Wires cross a robot joint through the middle of its motor shaft, which spins at up to 3,100 rpm. Something must shield them and also carry the output's angle to a sensor at the far end. Heights are from the lower face of the output flange's boss.
- Output flange: 15 mm bore from 0 to 5.5 mm; the part must turn with it.
- Motor shaft: 19 mm bore, from 6 to 110.4 mm, never to be touched.
- Magnet ring: 15.03 mm bore, from 112.1 to 117.1 mm, held by its own set screw and removable.
- Ball bearing 15 × 21 × 4 mm, from 117.4 to 121.4 mm.
- Contents: two wires of up to 1.5 mm² with their terminals and a thin twisted pair, twisting a full turn either way.
- Load: only the sensor's and bearing's drag.
- 9,000 a year.

Almost no torque passes, so the sizes come from the space between wires and shaft. I turn a 121.4 mm long tube from 6061-T6. Its 12.5 mm bore passes the wires, and its 17.46 mm body leaves 0.77 mm to the spinning shaft all round.

The lower end is 15.04 mm across, a press fit in the flange, and stops on a shoulder at 5.5 mm. That sets the height of everything above. At 112.1 mm a second shoulder carries the magnet ring. The ring and the bearing share one 15.005 mm journal, so the ring runs true to the bearing. It slides off once the bearing above it is drawn off and the set screw is loosened. The wall there is still 1.25 mm.

The bearing steadies the free end; without it the tube would stand on 5.5 mm of press fit alone. The lower mouth flares to 13.5 mm and the upper edge is broken, so that neither cuts the wires when they are drawn through.

CAD program (build123d, mm):

```python
"""Large axle. Its lower end, height 0 in the brief, stands at z = -71.5."""

import math
from types import SimpleNamespace
from build123d import *

SHOULDER_OUT = 135.85
EDGE = 0.3
BOARD_T = 1.6
PLATE_T = 1.52
STANDOFF = 10
PIN_HOLE = 10.3
PIN_CLEAR = 0.8
LINING_T, SHIM_T = 0.5, 0.3  # the brake's dry linings, and the shim that sets its spring
DISC_Z = 4.8
MAGNET_Z = 6
MAGNET_TOP = 11
WAVE_H = 1
SCARF = 60


class Module(SimpleNamespace):
    """The sizes of one joint module, and the levels along its axis that follow from them."""

    __hash__ = object.__hash__

    def __init__(j, **sizes):
        super().__init__(**sizes)
        j.spigot_d = j.pilot_d - j.play
        j.collar_d = j.ring_d + 4.4
        j.plate_d = j.gear_d - 0.4
        j.rim_top = j.lip - j.out
        j.gear_z = 3.5 - j.out
        j.gear_top = j.gear_z + j.gear_h
        j.cam_z = j.gear_z + 1
        j.cam_top = j.cam_z + j.ring_h + 1
        j.seal_z = j.gear_z - j.seal_w
        j.boss_d = j.seal_d + 3
        j.axle_low = -j.out - j.spigot - j.seal_w
        j.scarf_y = round(polar(j.r - 2, SCARF)[1], 1)
        j.floor = j.gear_top + j.plate_t
        j.stack_z = j.floor + 1.5 + j.coil_h
        j.stack_top = j.stack_z + j.stack_h
        j.ceiling = j.stack_top + j.coil_h + 1.5
        j.deck = j.ceiling + j.web
        j.lower_bearing = j.floor - 1.5 - j.bearing_w
        j.seat_top = j.ceiling + j.bearing_w + WAVE_H
        j.board_top = j.board_z + BOARD_T
        j.star_z = j.board_z - 6.5
        j.star_top = j.star_z + j.star_t
        j.thrust_z = j.star_top + LINING_T
        j.clip_z = j.thrust_z + j.thrust_t + SHIM_T + j.slip_h
        j.journal_top = j.star_top
        j.shaft_top = j.board_top + DISC_Z - 0.5
        j.key = j.shaft_d / 2 - j.flat
        j.pin_top = j.star_z - PIN_CLEAR
        j.pin_seat = j.pin_top - PIN_HOLE
        j.lead_r = j.stator_d / 2 - 3.5
        j.plate_z = j.board_top + STANDOFF
        j.plate_top = j.plate_z + PLATE_T
        j.window_w = 0.7 * j.r
        j.axle_journal = j.axle_seat + 0.005
        j.magnet_hub = j.axle_seat + 5
        j.steady_z = j.board_top + MAGNET_TOP + 0.3
        j.steady_race = (j.axle_seat + j.steady_d) / 2
        j.axle_top = j.steady_z + j.steady_w
        j.bush_hole = j.steady_d + 3
        j.bush_bore = j.axle_bore - 0.4
        j.bush_top = j.axle_top + 1.8
        j.seam = [polar(j.seam_pcd / 2, side * a) for side in (1, -1) for a in j.seam_angles]
        j.gear_holes = [polar(j.gear_pcd / 2, j.gear_phase + 360 * k / j.gear_n) for k in range(j.gear_n)]
        j.ring_holes = [polar(j.ring_pcd / 2, 360 * (k + 0.5) / j.ring_n) for k in range(j.ring_n)]
        j.pin_at = polar(j.pin_r, j.pin_angle)
        j.posts = j.tall_posts + j.short_posts
        j.wells = [(*p, j.plate_top + j.extension) for p in j.tall_posts] + [(*p, j.plate_top) for p in j.short_posts]


def polar(r, angle):
    return r * math.cos(math.radians(angle)), r * math.sin(math.radians(angle))


LARGE = Module(
    name="Large", r=58, wall=2.5, out=65.5, port=SHOULDER_OUT - 65.5, mouth=-59, rim=36, blend=26, ribs=(66, 82, 98, 114),
    cap=[(-55.5, 42, 57.8, 63.8), (-54.5, 53.5, 57.4, 65.6), (-44, 57.5, 52, 66.3), (-16, 68, 40, 68), (20, 68, 22, 68)],  # hoops: x, z at the back; x, z at the port
    m=4, seam_pcd=100, seam_angles=(30, 60, 90, 120, 150), seam_screw=14, washer=(9, 0.8), lip=3, spigot=2, play=0.1, twist=12, lock_screw=16,  # seam
    pilot_d=112,  # the seam's pilot bore; the spigot in it keeps a wall of 0.8 or more beside the keyholes
    gear_d=110, gear_h=34, gear_pcd=102, gear_n=12, gear_phase=0, gear_screw=35, hat=3, flex_d=62,  # strain wave gear, size 25
    ring_d=85, ring_h=10, ring_pcd=77, ring_n=16, ring_screw=12, plate_t=3, cam_bore=24, flat=1,
    nose_d=22, seal_d=28, seal_w=4,  # lip seal on the motor shaft's nose
    stator_d=82, rotor_d=54, slots=18, poles=20, stack_h=24, coil_h=6, web=3.5,  # motor
    bearing="6805", shaft_d=25, bearing_d=37, bearing_w=7, race_d=28.8, rotor_bore=27, shaft_bore=19,
    shaft_ring=(24.4, 27.9, 1.2), plate_ring=(33.4, 38, 1.2),  # snap rings of the fixed bearing: bore, outside, thickness
    axle_d=17.462, axle_bore=12.5, axle_seat=15, steady="6702", steady_d=21, steady_w=4,  # axle, and the bearing that steadies it
    star_t=1.52, star_bore=29, star_play=0.3, arms=3, arm=(8.5, 3), arm_lean=38, arm_fillet=10,  # brake star
    slip_d=38, thrust_t=1.52, shim_d=35, slip_h=2.2, clip=(23.9, 1.2), pin_r=44, pin_angle=155, guide_wall=2.5, key_angle=120, cap_screw=8,
    board_z=33, tall_posts=[(35.5, 35.5), (35.5, -35.5)], short_posts=[(-34.5, 34.5), (-34.5, -34.5)], extension=12,
    disc_d=50, reader_angle=180, head_angle=90, board_r=54, board_trim=1.2, board_w=80, board_bore=34, notch=(44, 20),
    plugs={"J1": (35, -6.5, 90), "J2": (35, 6.5, 90), "J3": (33, 25.2, 90), "J4": (42.5, 21.5, 90), "J5": (39, -20, 90), "J9": (34.5, 16.5, 180)},  # axle power, port power, axle bus, port bus, motor, fused outlet
)


def half_section(outside, inside=None):
    """The sketch that a turned piece is revolved from."""
    inside = inside or [(0, outside[0][1]), (0, outside[-1][1])]
    return outline([*outside, *inside[::-1]], Plane.XZ)


def outline(corners, plane=Plane.XY):
    """A sketch through corners (x, y) or (x, y, radius)."""
    with BuildSketch(plane) as sketch:
        Polygon(*[c[:2] for c in corners], align=None)
        for radius in {c[2] for c in corners if len(c) > 2}:
            fillet([v for v in sketch.vertices() if any(c[2:] == (radius,) and math.dist(c[:2], (v.X, v.Y)) < 1e-4 for c in corners)], radius)
    return sketch.sketch


def turned(outside, inside=None):
    with BuildPart() as piece:
        revolve(half_section(outside, inside), Axis.Z)
    return piece.part


def axle_profile(j):
    """The hollow axle brings the output's angle to the board and shields the wires. It is pressed into the flange up to one shoulder;
    magnet ring and bearing share the journal above the other. Its lower mouth is flared for the wires"""
    low, top, shoulder = j.axle_low, j.axle_top, j.board_top + MAGNET_Z
    seat, journal, r, bore = (j.axle_seat + 0.04) / 2, j.axle_journal / 2, j.axle_d / 2, j.axle_bore / 2
    return ([(seat - 0.2, low), (seat, low + 0.6), (seat, j.seal_z), (r, j.seal_z), (r, shoulder), (journal, shoulder), (journal, top - EDGE), (journal - 0.2, top)],
            [(bore + 0.5, low), (bore + 0.2, low + 0.4), (bore, low + 1.5), (bore, top - EDGE), (bore + EDGE, top)])


result = turned(*axle_profile(LARGE))
```
